Structural piece between a motor, its electronics housing and a heat sink; it carries about 1 kg. Datum: shaft axis and front face, rearward positive, seen from the rear, y up.

- Motor: seat 55 across, spigot 29.96 × 2.5; four M4 × 10 on the diagonals at radius 23; 3 mm dowel at (0, −23); 9.4 square connector at (12.4, −30).
- Housing: above y = 43.5, rear stops at 28.2; 3.9 pegs at (±16, 59.5); 2.9 screws at (±28.5, 47.3) and (±28.5, 96.5). Leads and plug pass within x ±21.1, y 66.5 to 90.1.
- Heat sink: stops at 33.4; rim 70 wide, y −43 to 103.5, plus 89 × 66 about the axis; M3 at (±38.2, ±26.5) and (±18.9, 97); press-in 3 mm dowels at (±39.5, 0).
- Inside: plug carrier, M3 at (±29.5, 13.5), seat at 19; earth lug, M4 at (−31, −6), seat at 12; the heat sink's logic board, x ±29.5, y −37 to 15.5, from 32.8 forward to 25.2 with its header.

Splashes outside: foam gaskets, squeezed to 0.8, seal the three joints, and an O-ring under the head of each 2.9 screw seals its hole; 6,000 a year.

It joins three neighbours at three depths, seals against each and conducts earth, so I make it one die casting in A380. Both faces are milled, and the holes drilled and tapped from either side.

Behind the motor it is a tub with a 3 mm floor and walls. Above, where the housing fills the space in front, only an upright plate remains, 5.2 thick from 28.2 to 33.4. That depth gives the two upper M3 screws their thread. A window of 44 × 27.5 passes the leads and the plug.

A 30 mm bore fits the motor's spigot with 0.04 of play, and the dowel's hole stops it turning. The heat sink's lower screws go into corner bosses, threaded 7 deep. Cores 4.2 across hollow these bosses from the front to a depth of 20. The 13.4 behind them stay solid, about 9.5 thick against walls of 3, and may shrink into pores where the thread is cut; the first castings must be sawn open there before the die is passed.

The carrier and the earth lug stand on cast posts milled to 19 and 12; the bare seat under the lug makes the earth contact.

The model, in build123d:

```python
"""Drive frame."""

import functools
import math
from build123d import *

UP = (Align.CENTER, Align.CENTER, Align.MIN)
DOWN = (Align.CENTER, Align.CENTER, Align.MAX)
STOCK = 0.5  # left on cast faces that are machined
DRAFT_OUT = 1.5  # the tub's inside, and the cores in its corner bosses
DRAFT_IN = 2  # the posts and the window
CAST_WALL = 3
CAST_FILLET = 1
ROOT_FILLET = 0.8
LEAD_IN = 0.4  # chamfer on seats and spigots
PITCH = {3: 0.5, 4: 0.7}
CLEAR = {3: 3.4, 4: 4.5}
DOWEL_D = 3
DOWEL_DEEP = 6
DOWEL_PRESS, DOWEL_SLIP = 2.98, 3.05  # reamed holes in the piece that holds it and the piece that slides on
GASKET_GAP = 0.8
FLANGE_W = 86
AXIS_Z = FLANGE_W / 2
SCOOP_R = 6
FRONT_BELL_L, REAR_BELL_L = 20, 18
SPIGOT_D = 30
FRAME_SCREW_R = 23
FRAME_DOWEL_AT = (0, -FRAME_SCREW_R)
SHEET_T, STATOR_SHEETS = 0.5, 84  # the motor's steel sheets, which help set its length
STACK_L = SHEET_T * STATOR_SHEETS
LEAD_R, LEAD_ANGLE, LEAD_HOLE = 32.5, 292.5, 14.6  # where the motor's connector passes the frame's floor
STACK_Y = FRONT_BELL_L
REAR_BELL_Y = STACK_Y + STACK_L
MOTOR_L = REAR_BELL_Y + REAR_BELL_L
FRAME_Y = MOTOR_L + GASKET_GAP
BLOCK_Y, TRAY_Z = 70, 86.5
BLOCK_L = 38.2
HOUSING_SCREW_X = 28.5
HOUSING_SCREW_H = (3.8, 53)
PEG_AT = (16, 16)
PEG_HOLE = 4.1
PLATE_Y = BLOCK_Y + BLOCK_L + GASKET_GAP
PLATE_T, FRAME_DRAFT = 5.2, 1
FRAME_L = PLATE_Y + PLATE_T - FRAME_Y
SHOULDER_W, SHOULDER_H, SHOULDER_R, NECK_W = 89, 66, 5, 59
SINK_W = 70
SINK_H = 146.5
SINK_EDGE_R = 1.5
SINK_R = 2.5
WINDOW_W, WINDOW_FROM, WINDOW_TO = 44, 64, 91.5
FIN_PITCH = 9.45
SINK_SCREW_AT, SINK_DOWEL_X = (38.2, 26.5), 39.5
TOP_SCREW_AT = (2 * FIN_PITCH, 97)  # between two fins
SINK_BOSS_D = 7.5
BOARD_BOSS_D = 7
SINK_THREAD, BOARD_THREAD = 7, 5.5
BOSS_CORE_D, BOSS_CORE_L = 4.2, 20  # hollows the frame's corners from the front
EARTH_AT = (-31, -6)
EARTH_BOSS_D = 8.5
EARTH_BOSS_H = 12
EARTH_THREAD = 8
CARRIER_SCREW_AT, CARRIER_BOSS_H = (29.5, 13.5), 19  # the carrier holds the motor and signal plugs for the closing heat sink


def polar(radius, angle):
    return radius * math.cos(math.radians(angle)), radius * math.sin(math.radians(angle))


def both_sides(x, y):
    return [(-x, y), (x, y)]


def four_corners(x, y):
    return both_sides(x, -y) + both_sides(x, y)


FRAME_SCREWS = [polar(FRAME_SCREW_R, 45 + 90 * k) for k in range(4)]
LEAD_AT = polar(LEAD_R, LEAD_ANGLE)
PEG_HOLES, CARRIER_SCREWS = both_sides(PEG_AT[0], TRAY_Z + PEG_AT[1] - AXIS_Z), both_sides(*CARRIER_SCREW_AT)
HOUSING_SCREWS = [at for h in HOUSING_SCREW_H for at in both_sides(HOUSING_SCREW_X, TRAY_Z + h - AXIS_Z)]
SINK_SCREWS, TOP_SCREWS, SINK_DOWELS = four_corners(*SINK_SCREW_AT), both_sides(*TOP_SCREW_AT), both_sides(SINK_DOWEL_X, 0)


def sharp_corners(sketch):
    """The vertices at which two edges of a sketch's builder meet at an angle."""
    ends = [(e.position_at(t), e.tangent_at(t)) for e in sketch.edges() for t in (0, 1)]
    ways = lambda v: [way for at, way in ends if (at - Vector(v)).length < 1e-4]
    return [v for v in sketch.vertices() if abs(ways(v)[0].dot(ways(v)[1])) < 0.99]


def drafted(outline, start, end, angle):
    """A prism from z = start to z = end whose sides lean in by the angle."""
    with BuildPart() as prism:
        with BuildSketch(Plane.XY.offset(start)):
            add(outline)
        extrude(amount=end - start)
        draft(prism.faces().filter_by(lambda f: abs(f.normal_at().Z) < 0.5), Plane((0, 0, start), z_dir=(0, 0, end - start)), angle)
    return prism.part


def cored(outline, mouth, floor, angle, radius=CAST_FILLET):
    """The room of a pocket, with draft and a rounded floor."""
    with BuildPart() as room:
        add(drafted(outline, mouth, floor, angle))
        fillet(room.faces().sort_by(Axis.Z)[-1 if floor > mouth else 0].edges(), radius)
    return room.part


def boss(d, tip, foot, angle=DRAFT_IN):
    """A round boss or core pin, d across at its tip and wider toward its foot."""
    return turned([(0, tip), (d / 2, tip), (d / 2 + abs(foot - tip) * math.tan(math.radians(angle)), foot), (0, foot)])


def turned(profile):
    """A body of revolution about z, from points (radius, z)."""
    with BuildPart() as body:
        with BuildSketch(Plane.XZ):
            with BuildLine():
                Polyline(*profile, close=True)
            make_face()
        revolve(axis=Axis.Z)
    return body.part


def drill_depth(m, thread):
    return thread + 3 * PITCH[m]


def tapped(m, face, thread):
    """A blind tapped hole from z = face; the thread's sign gives its way."""
    way, core = math.copysign(1, thread), (m - PITCH[m]) / 2
    end = face + way * drill_depth(m, abs(thread))
    return turned([(0, face), (m / 2, face), (m / 2, face + thread), (core, face + thread), (core, end), (0, end)])


def root_edges(casting, floor):
    """The edges in which hubs, pads and bosses stand on a casting's floor."""
    face = casting.faces().filter_by(lambda f: abs(f.center().Z - floor) < 0.01 and f.inner_wires())[0]
    return [edge for rim in face.inner_wires() for edge in rim.edges()]


def frame_outline(inset=0):
    """The frame's tub: shoulders behind the motor, and a neck that rises under the housing."""
    with BuildSketch() as outline:
        RectangleRounded(SHOULDER_W - 2 * inset, SHOULDER_H - 2 * inset, SHOULDER_R - inset)
        Rectangle(NECK_W - 2 * inset, AXIS_Z - inset, align=(Align.CENTER, Align.MIN))
        Rectangle(SINK_W - 2 * inset, AXIS_Z - inset, align=(Align.CENTER, Align.MAX))
        corners = lambda y, reach: outline.vertices().filter_by(lambda v: abs(v.Y - y) < 0.01 and abs(v.X) < reach)
        fillet(corners(SHOULDER_H / 2 - inset, NECK_W / 2 + 1), SCOOP_R - 1 + inset / 2)
        fillet(corners(inset - SHOULDER_H / 2, SINK_W / 2 + 0.01), 2 + inset)
        fillet(corners(AXIS_Z - inset, SINK_W) + corners(inset - AXIS_Z, SINK_W), SINK_R if inset else SINK_EDGE_R)
    return outline.sketch


def sink_outline(inset=0, ears=False):
    with BuildSketch() as outline:
        with Locations((0, SINK_H / 2 - AXIS_Z)):
            RectangleRounded(SINK_W - 2 * inset, SINK_H - 2 * inset, SINK_R if inset else SINK_EDGE_R)
        if ears:
            RectangleRounded(SHOULDER_W, SHOULDER_H, SHOULDER_R)
            fillet(outline.vertices().filter_by(lambda v: abs(abs(v.X) - SINK_W / 2) + abs(abs(v.Y) - SHOULDER_H / 2) < 0.01), 2)
    return outline.sketch


def frame_room_outline():
    with BuildSketch() as room:
        add(frame_outline(CAST_WALL))
        with Locations(*[(x + math.copysign(5, x), y + math.copysign(5, y)) for x, y in SINK_SCREWS]):
            RectangleRounded(SINK_BOSS_D + 9, SINK_BOSS_D + 9, SINK_BOSS_D / 2 - 0.5, mode=Mode.SUBTRACT)
        with Locations(*[(x + math.copysign(5, x), y) for x, y in SINK_DOWELS]):
            SlotCenterToCenter(10, 2 * DOWEL_D, mode=Mode.SUBTRACT)
        fillet(sharp_corners(room), 1.9 * CAST_FILLET)
    return room.sketch


def frame_window():
    """The opening in the frame's upright plate."""
    with BuildSketch() as window:
        with Locations((0, (WINDOW_FROM + WINDOW_TO) / 2)):
            RectangleRounded(WINDOW_W, WINDOW_TO - WINDOW_FROM, SINK_R)
    return drafted(window.sketch, FRAME_L + STOCK, FRAME_L - PLATE_T, DRAFT_IN)


@functools.cache
def drive_frame_casting():
    rear = FRAME_L + STOCK
    with BuildPart() as frame:
        add(drafted(frame_outline(), rear, -STOCK, FRAME_DRAFT))
        add(drafted(plate_outline(), rear, FRAME_L - PLATE_T, FRAME_DRAFT))
        add(cored(frame_room_outline(), rear, CAST_WALL, DRAFT_OUT), mode=Mode.SUBTRACT)
        add(frame_window(), mode=Mode.SUBTRACT)
        with Locations(EARTH_AT):
            add(boss(EARTH_BOSS_D, EARTH_BOSS_H + STOCK, CAST_WALL))
        with Locations(*CARRIER_SCREWS):
            add(boss(BOARD_BOSS_D, CARRIER_BOSS_H + STOCK, CAST_WALL))
        fillet(root_edges(frame, CAST_WALL), ROOT_FILLET)
        with Locations(*SINK_SCREWS):
            add(boss(BOSS_CORE_D, BOSS_CORE_L, -STOCK, DRAFT_OUT), mode=Mode.SUBTRACT)
        add(boss(SPIGOT_D - 2.4 * STOCK, -STOCK, CAST_WALL, 5), mode=Mode.SUBTRACT)
        with Locations(LEAD_AT):
            add(boss(LEAD_HOLE, -STOCK, CAST_WALL, 5), mode=Mode.SUBTRACT)
    return frame.part


def plate_outline():
    with BuildSketch() as plate:
        add(sink_outline())
        with Locations((0, SINK_SCREW_AT[1])):
            Rectangle(2 * SINK_W, SINK_H, align=(Align.CENTER, Align.MAX), mode=Mode.SUBTRACT)
    return plate.sketch


with BuildPart() as frame:
    add(drive_frame_casting())
    split(bisect_by=Plane.XY)  # both faces are milled
    split(bisect_by=Plane.XY.offset(FRAME_L), keep=Keep.BOTTOM)
    Cylinder(SPIGOT_D / 2, 2 * CAST_WALL, mode=Mode.SUBTRACT)
    Cone(SPIGOT_D / 2 + LEAD_IN, SPIGOT_D / 2, LEAD_IN, align=UP, mode=Mode.SUBTRACT)
    with Locations(*FRAME_SCREWS):
        Hole(CLEAR[4] / 2)
    with Locations(FRAME_DOWEL_AT):
        Hole(DOWEL_SLIP / 2)
    with Locations(*HOUSING_SCREWS):
        Hole(CLEAR[3] / 2)
    with Locations(*PEG_HOLES):
        Hole(PEG_HOLE / 2)
    with Locations(*TOP_SCREWS):
        Hole(3 / 2)
    with Locations(*[(x, y, CARRIER_BOSS_H) for x, y in CARRIER_SCREWS]):
        Cylinder(BOARD_BOSS_D / 2 + 1, STOCK, align=UP, mode=Mode.SUBTRACT)
        add(tapped(3, 0, -BOARD_THREAD), mode=Mode.SUBTRACT)
    with Locations(*SINK_SCREWS):
        add(tapped(3, FRAME_L, -SINK_THREAD), mode=Mode.SUBTRACT)
    with Locations(*[(x, y, FRAME_L) for x, y in SINK_DOWELS]):
        Cylinder(DOWEL_PRESS / 2, DOWEL_DEEP + 1, align=DOWN, mode=Mode.SUBTRACT)
    with Locations((*EARTH_AT, EARTH_BOSS_H)):
        Cylinder(EARTH_BOSS_D / 2 + 1, STOCK, align=UP, mode=Mode.SUBTRACT)  # bright seat for the earth lug
        add(tapped(4, 0, -EARTH_THREAD), mode=Mode.SUBTRACT)

result = frame.part
```
